We need the pin that ends the turning range of a robot's column. It hangs from a lug on the turning part and runs sideways into a rubber buffer on the base.

Take the lug's lower face as datum. A 32 mm bore goes 75 mm up from it and ends in an M16 thread 21 mm deep. The buffer spans 35 to 59 mm below the datum, and the base's surface passes 58 mm below it. The pin's path has a radius of 288 mm.

The drive can push with 2,500 N m, which the pin must bear again and again. In a runaway, about 730 J, the pin has to give way before the castings do; they stand 45 kN. It's then replaced from below, with the column lifted off the base. 200 a year.

2,500 N m at 288 mm is 8.7 kN. The pin reaches 52 mm below the lug, 6 mm clear of the base, so it overlaps the buffer by 17 mm and the force acts about 44 mm below the lug. In a 30 mm shank that makes about 145 MPa, some 60% of the yield of mild steel.

The runaway decides the material. Soft S235 begins to bend fully at about 24 kN, below what the castings stand, and soaks up energy as it does. A hardened pin would pass the blow on or snap, so this one is turned and left soft.

It decides the diameter too. 730 J at 24 kN takes 30 mm of bending, and the steel hardens on the way. At its tensile strength, 360 to 510 MPa, a shank as thick as the bore, 32 mm, would carry 45 to 63 kN, up to 18 kN too much. So the shank is turned down to 30 mm from the lug's face to the tip, and the bar is bought with a certificate that shows a tensile strength of 420 MPa at most. That keeps the load to 43 kN. The step up to 32 mm is rounded with a radius of 5 mm and lies in the bore's mouth. Below the lug it would shorten the force's arm by 3 mm, and the load could reach 46 kN.

Above the step the shank is 0.04 mm under the bore and fills it up to its floor, so the bore takes the bending. The M16 end only keeps the pin from dropping, and a 13 mm neck behind it gives the thread a clean run-out. A 6 mm cross hole, 9 mm from the tip, takes a tommy bar; it lies level with the middle of the buffer's contact, where there's almost no bending.

The part in OpenSCAD (millimetres):

```openscad
// Stop pin. z = 0 is the floor of the bore, 75 above the lug's lower face, and the tip points down.
// STOP_TIP and STOP_LUG are heights above the base's underside.

$fn = 96;
eps = 0.01;

SLIP = 0.04;

STOP_D = 32;
STOP_TIP = 63;
STOP_LUG = 115;
STOP_SOCKET = 75;
STOP_BEND_D = 30;  // below the lug, so that the pin gives way before the castings; the bar's tensile strength is 420 MPa at most
STOP_ROUND = [5, 3];  // radius and length of the step, which lies in the socket's mouth

LEAD = 1.2;
NECK_D = 13;
NECK_TOP = 4;
THREAD_D = 16;
THREAD_TOP = 18;
TOMMY_D = 6;
TOMMY_Z = 9;  // above the tip

tip = STOP_TIP - STOP_LUG - STOP_SOCKET;
r_bend = STOP_BEND_D / 2;
r_stop = (STOP_D - SLIP) / 2;
r_thread = THREAD_D / 2;

// Points of a hollow arc of radius r that rises from a to b, both included.
function hollow_arc(a, b, r, n = 12) =
    let (
        chord = b - a,
        half = asin(norm(chord) / 2 / r),
        out = atan2(-chord[0], chord[1]),
        centre = (a + b) / 2 + r * cos(half) * [cos(out), sin(out)]
    )
    [for (i = [0:n])
        let (t = out + 180 + half * (1 - 2 * i / n))
        centre + r * [cos(t), sin(t)]];

module half_section() {
    polygon(concat(
        [[0, tip], [r_bend - LEAD, tip], [r_bend, tip + LEAD]],
        hollow_arc([r_bend, -STOP_SOCKET], [r_stop, STOP_ROUND[1] - STOP_SOCKET], STOP_ROUND[0]),
        // the socket takes the blow; the thread only holds it in
        [
            [r_stop, -LEAD], [r_stop - LEAD, 0],
            [NECK_D / 2, 0], [NECK_D / 2, NECK_TOP],
            [r_thread - LEAD, NECK_TOP], [r_thread, NECK_TOP + LEAD],
            [r_thread, THREAD_TOP - LEAD], [r_thread - LEAD, THREAD_TOP],
            [0, THREAD_TOP]
        ]
    ));
}

difference() {
    rotate_extrude() half_section();

    // for a tommy bar
    translate([0, 0, tip + TOMMY_Z])
        rotate([90, 0, 0])
            cylinder(d = TOMMY_D, h = STOP_D + 2 * eps, center = true);
}
```
